A drone's flight board has to follow the arm frame rigidly, yet stay reachable for plugging. Design the piece that hangs it from the frame. Datum: the board's centre, in plan.
- The frame's floor plate offers four 3.4 mm holes at (±72, ±72), screwed from above. The part hangs under it, within 10 mm of its underside.
- The board hangs on four rubber mounts with M3 threads at (±31, ±31), screwed from above.
- Board and mounts weigh about 30 g.
- Plugs stand on the board at (±30, 0), (±17, ±30), (0, ±30), (±30, ±15) and (−6, 19). All must be reached from above, as must fuses on another board below.
- The rotors shake the frame at 30 to 35 Hz. The part's own bending should lie well above that.
- Dry interior; 120 a year.

All eight fixing points lie on two diagonals, and every plug is at least 9 mm from them. A cross therefore joins the points and leaves the rest open from above; a full plate would cover the plugs.

It is laser-cut from 3 mm 6061. The bars are 6 mm wide, with 11 mm eyes round the holes and 6 mm radii where they cross. Two pinned bars of 204 mm span, loaded in the middle, give 2 × 48 × 69,000 × 13.5 / 204³ = 10.5 N/mm. With 50 g on them, board and bridge together, that is about 73 Hz, twice the rotors' speed. The real load sits nearer the feet, so this is on the safe side.

The outer holes are 4.2 mm, for clinched standoffs that take the frame's screws. The inner ones are 3.4 mm, for the mounts' screws.

CAD program (build123d, mm):

```python
"""Sensor bridge. A cross that leaves the flight board's plugs and the fuses open from above."""

import math
from build123d import *

def corners_of(x, y):
    return [(x, y), (-x, y), (-x, -y), (x, -y)]


DOWN = (Align.CENTER, Align.CENTER, Align.MAX)
PLATE = 3
CLEAR_M3 = 3.4
CLINCH_HOLE = 4.2
BRIDGE_FEET = corners_of(72, 72)
BRIDGE_W = 6
BRIDGE_EYE = 11
FLIGHT_AT = corners_of(31, 31)


def bore(diameter, places, depth, plane=Plane.XY):
    """Flat-bottomed holes down from a plane, in the part that is being built."""
    for x, y in places:
        with Locations(plane * Pos(x, y)):
            Cylinder(diameter / 2, depth, align=DOWN, mode=Mode.SUBTRACT)


with BuildPart() as bridge:
    with BuildSketch() as plan:
        for bearing in 45, 135:
            Rectangle(2 * math.hypot(*BRIDGE_FEET[0]), BRIDGE_W, rotation=bearing)
        with Locations(*BRIDGE_FEET, *FLIGHT_AT):
            Circle(BRIDGE_EYE / 2)
        fillet(plan.vertices().sort_by_distance((0, 0))[:4], BRIDGE_W)
    extrude(amount=PLATE)
    for diameter, places in (CLINCH_HOLE, BRIDGE_FEET), (CLEAR_M3, FLIGHT_AT):
        bore(diameter, places, PLATE, Plane.XY.offset(PLATE))

result = bridge.part
```
